- Pivot bearing of a robot's wrist, one in each side plate of the forearm.
- Datum: inner face of the side plate, z = 0, z outward. The plate is 4 mm thick with a 9 mm hole.
- A ground steel pin of 6 mm turns in it. The pin enters from inside and ends at z = 3, with a 0.6 mm chamfer.
- The turning part's flat face lies at z = -1 and must not rub on the plate.
- Motion: 90 degrees either way, up to 270 degrees/s.
- Radial load: about 80 N in normal work, 230 N when the hand is blocked.
- It can't be greased after assembly.
- Four a year.

With 1 mm between plate and turning part, a ball bearing with a thrust face won't fit, so this is a plain flanged bush. The 0.9 mm flange, 12 mm across, fills the gap but for 0.1 mm and takes the side thrust.

The pin's full diameter bears over 3.3 mm. That gives 80 / (6 × 3.3) = 4 MPa in normal work and about 12 MPa with the hand blocked. Phosphor bronze carries this at such slow, short swings, and forgives poor lubrication better than the aluminium plate would. It doesn't lubricate itself, though: the bore and the flange's face must be greased before the plate goes on over the pin.

The bore is reamed to 6.03 mm, for a free fit without shake at the fingertips. Outside it measures 8.95 mm, which leaves a film for glue; a press fit in so thin a wall would close the bore. The body is as long as the plate is thick, so nothing stands out under the cover.

CAD program (CadQuery, mm):

```python
"""Wrist bush."""

import cadquery as cq

GLUE_GAP = 0.05  # in metal
FORK_T = 4
WRIST_PIN, BUSH_D, BUSH_FLANGE = 6, 9, (12, 0.9)

length = FORK_T

flange, thickness = BUSH_FLANGE
bush = (
    cq.Workplane("XY")
    .circle(flange / 2)
    .extrude(-thickness)
    .union(cq.Workplane("XY").circle((BUSH_D - GLUE_GAP) / 2).extrude(length))
    .faces(">Z")
    .workplane()
    .hole(WRIST_PIN + 0.03)
    .faces(">Z")
    .edges()
    .chamfer(0.3)
)

result = bush
```
